We need a seat for the outer bearing of a track drive, on the outside of a 2 mm steel hull wall. Take the shaft's axis and the wall's outer face as datum. The bearing is a piloted flange unit: flange 125 mm across, spigot 80 mm in diameter and 8 long, four M10 bolts on a 100 circle at 45, 135, 225 and 315 degrees. A 0.5 mm paper gasket goes under its flange and has to seal. The gearbox inside the wall must share the bearing's axis. It is centred by an 80 H7 bore in a 6 mm plate, welded to the wall's inner face behind an 81 mm hole in the wall. Its four M8 cap screws come through from outside, on a 95 circle at 0, 90, 180 and 270 degrees, with heads 13 across and 8 high on the wall. The bearing's flange may stand up to 20 mm off the wall. Belt pull puts about 7 kN of radial load on the bearing. It works in mud and rain. 400 a year.

The wall is too thin to hold threads or a spigot, so I weld a 12 mm disc of S235 to it. Twelve millimetres covers the 8 mm screw heads and gives the M10 bolts a full thread. The disc is laser-cut, tapped, and its 80 H7 register is bored after welding, in line with the gearbox's, because welding would pull a finished bore out of place. A 0.5 mm lead-in starts the spigot.

The screw heads need room, so four notches 15 mm wide run out from the bore and end at a radius of 55. That leaves a closed ring 7.5 mm wide under the 125 flange for the gasket. With 7 mm of spigot engaged below the lead-in and a notch facing the load, 7,000 / (65 x 7) is about 15 MPa, which mild steel carries easily. The outside is 136 mm, leaving a ledge beyond the flange for the weld.

The model, in OpenSCAD:

```openscad
// Bearing doubler.

$fn = 192;
eps = 0.01;

SIDES = [-1, 1];  // the two signs, in x and in y
LEAD_IN = 0.5;
DOUBLER_D = 136;
DOUBLER_T = 12;
DOUBLER_NOTCH = 15;
REGISTER_D = 80;  // H7, bored in line once doubler and gearbox plate are welded to the loose side wall: it centres bearing and gearbox
GEARBOX_SCREW_R = 47.5;
UCF_BOLTS = [for (a = SIDES, b = SIDES) [a * 50 / sqrt(2), b * 50 / sqrt(2)]];  // on a circle of 100

module bearing_doubler_blank(bore) {
    difference() {
        circle(d = DOUBLER_D);
        circle(d = bore);
        for (turn = [0, 90])  // room for the gearbox screws' heads
            rotate(turn)
                hull()
                    for (side = SIDES)
                        translate([side * GEARBOX_SCREW_R, 0])
                            circle(d = DOUBLER_NOTCH);
    }
}

difference() {
    linear_extrude(height = DOUBLER_T)
        bearing_doubler_blank(REGISTER_D);
    translate([0, 0, DOUBLER_T - LEAD_IN - eps])
        cylinder(h = LEAD_IN + 2 * eps, r1 = REGISTER_D / 2 - eps, r2 = REGISTER_D / 2 + LEAD_IN + eps);
    for (p = UCF_BOLTS)
        translate([p[0], p[1], -eps])
            cylinder(h = DOUBLER_T + 2 * eps, d = 10);  // M10, for the UCFC206
}
```
